A drone's flight electronics stand up through an opening in its flat top plate and need a lid against drizzle and sun. Datum: plate centre, top face; front is -y.

What it must do:
- cover an octagonal opening 150 mm across flats;
- clear a board stack 60 mm square that rises 24 mm above the plate;
- fix to four M3 nuts in the plate at x ±101.5, y ±61.5 mm, and come off for service;
- stay within 140 mm of the centre, where fingers work the arm releases, and below 108 mm;
- show the front from above;
- last outdoors from -20 to +50 °C.

We need 300 a year, and the whole aircraft has only 1,500 euro for tooling.

The tooling limit settles the process. An injection mould for a lid this size would swallow the whole sum, while vacuum forming needs one tool. ASA forms well and keeps its colour and toughness in sunlight.

The sheet starts at 2 mm and is drawn to about 1.5 mm. Forming asks for draft and generous edges: the sides lean 3 degrees, and the roof slopes at 19 degrees to a flat top with its ridges rounded to 14 mm. Sloping facets also stiffen a thin skin and shed water.

At 38 mm high it leaves 36.5 mm inside, 12.5 mm over the boards. The body is an octagon 191 mm across, which overlaps the opening by at least 20 mm all round.

A flat rim grows into four ears for the screws. Their holes are 3.6 mm, since formed sheet strays more than machined parts. The front slope has an arrow sunk 0.4 mm, formed with the skin, which saves a print or label if it reads well enough. The front edge has a 5 mm notch.

The model, in CadQuery:

```python
"""Cover."""

import math
import cadquery as cq

M3_WIDE = 3.6  # wide, since formed sheet strays more than machined parts
COVER_H, COVER_W, COVER_FLAT, COVER_TOP = 38, 191, 117, 91
COVER_WALL = 1.5
COVER_DRAFT = 3
COVER_SLOPE = 19
COVER_CORNER, COVER_RIDGE, COVER_EDGE, COVER_LIP = 6, 14, 3, 1.5
EAR_X, EAR_Y, EAR_R, EAR_ANGLE = 101.5, 61.5, 4.5, 52
NOTCH_W, NOTCH_H = 5, 4.5
ARROW_Y, ARROW_W, ARROW_L, ARROW_DEPTH = -72, 15.5, 16, 0.4
INSIDE_R = 3.2


def tan(angle):
    return math.tan(math.radians(angle))


def outline(corners):
    """A polygon of (x, y, radius) corners."""
    points = [(x, y) for x, y, _ in corners]
    sketch = cq.Sketch().polygon(points + points[:1])
    for x, y, radius in corners:
        sketch = sketch.reset().vertices(cq.selectors.NearestToPointSelector((x, y, 0))).fillet(radius)
    return sketch.reset()


def both_sides(half):
    """Corners on the right, bottom to top, and their mirror image on the left."""
    return half + [(-x, *rest) for x, *rest in reversed(half)]


def octagon(width, flat, radius):
    w, f = width / 2, flat / 2
    return outline(both_sides([(f, -w, radius), (w, -f, radius), (w, f, radius), (f, w, radius)]))


def arrow():
    """The sunken triangle on the cover's front slope."""
    base = (0, ARROW_Y, COVER_H + (ARROW_Y + COVER_TOP / 2) * tan(COVER_SLOPE))
    slope = cq.Plane(origin=base, xDir=(1, 0, 0), normal=(0, -tan(COVER_SLOPE), 1))
    return (
        cq.Workplane(slope)
        .workplane(offset=-ARROW_DEPTH)
        .placeSketch(outline([(-ARROW_W / 2, 0, 0.4), (0, -ARROW_L, 0.4), (ARROW_W / 2, 0, 0.4)]))
        .extrude(COVER_WALL)
    )


def cover_body(inset):
    """The cover's skin, or what lies inset under it: a drafted octagon under a flat-topped pyramid."""
    height, spread = COVER_H - inset, COVER_H * tan(COVER_DRAFT)
    top = COVER_TOP / 2 - inset * tan(COVER_SLOPE / 2)
    bottom = top + height / tan(COVER_SLOPE)
    prism = (
        cq.Workplane("XZ")
        .polyline([(-bottom, 0), (bottom, 0), (top, height), (-top, height)])
        .close()
        .extrude(COVER_W, both=True)
    )
    roof = (
        prism.intersect(prism.rotate((0, 0, 0), (0, 0, 1), 90))
        .edges("not <Z")
        .fillet(COVER_RIDGE - inset)
    )
    return (
        cq.Workplane("XY")
        .placeSketch(octagon(COVER_W - 2 * inset, COVER_FLAT - 2 * inset * tan(22.5), COVER_CORNER - inset))
        .extrude(COVER_H + spread, taper=COVER_DRAFT)
        .intersect(roof)
        .faces()
        .filter(lambda f: 0 < f.normalAt().z < 0.2)
        .edges()
        .filter(lambda e: e.BoundingBox().zmin > 1)
        .fillet(COVER_EDGE - inset)
    )


def cover_rim():
    w, f = COVER_W / 2 + COVER_LIP, COVER_FLAT / 2 + COVER_LIP * tan(22.5)
    tip_x, tip_y = EAR_X + EAR_R / tan(EAR_ANGLE / 2), EAR_Y + EAR_R
    upper = [
        (w, tip_y - (tip_x - w) * tan(EAR_ANGLE), INSIDE_R),
        (tip_x, tip_y, EAR_R),
        (w + f - tip_y, tip_y, INSIDE_R),
        (f, w, COVER_CORNER + COVER_LIP),
    ]
    return outline(both_sides([(x, -y, r) for x, y, r in reversed(upper)] + upper))


rim = cq.Workplane("XY").placeSketch(cover_rim()).extrude(COVER_WALL)
notch = (
    cq.Workplane("XZ")
    .workplane(offset=COVER_W / 2)
    .slot2D(2 * NOTCH_H, NOTCH_W, 90)
    .extrude(3 * COVER_WALL, both=True)
)
holes = (
    cq.Workplane("XY")
    .rarray(2 * EAR_X, 2 * EAR_Y, 2, 2)
    .circle(M3_WIDE / 2)
    .extrude(COVER_WALL)
)

result = (
    cover_body(0)
    .union(rim)
    .cut(cover_body(COVER_WALL))
    .cut(arrow())
    .cut(notch)
    .cut(holes)
)
```
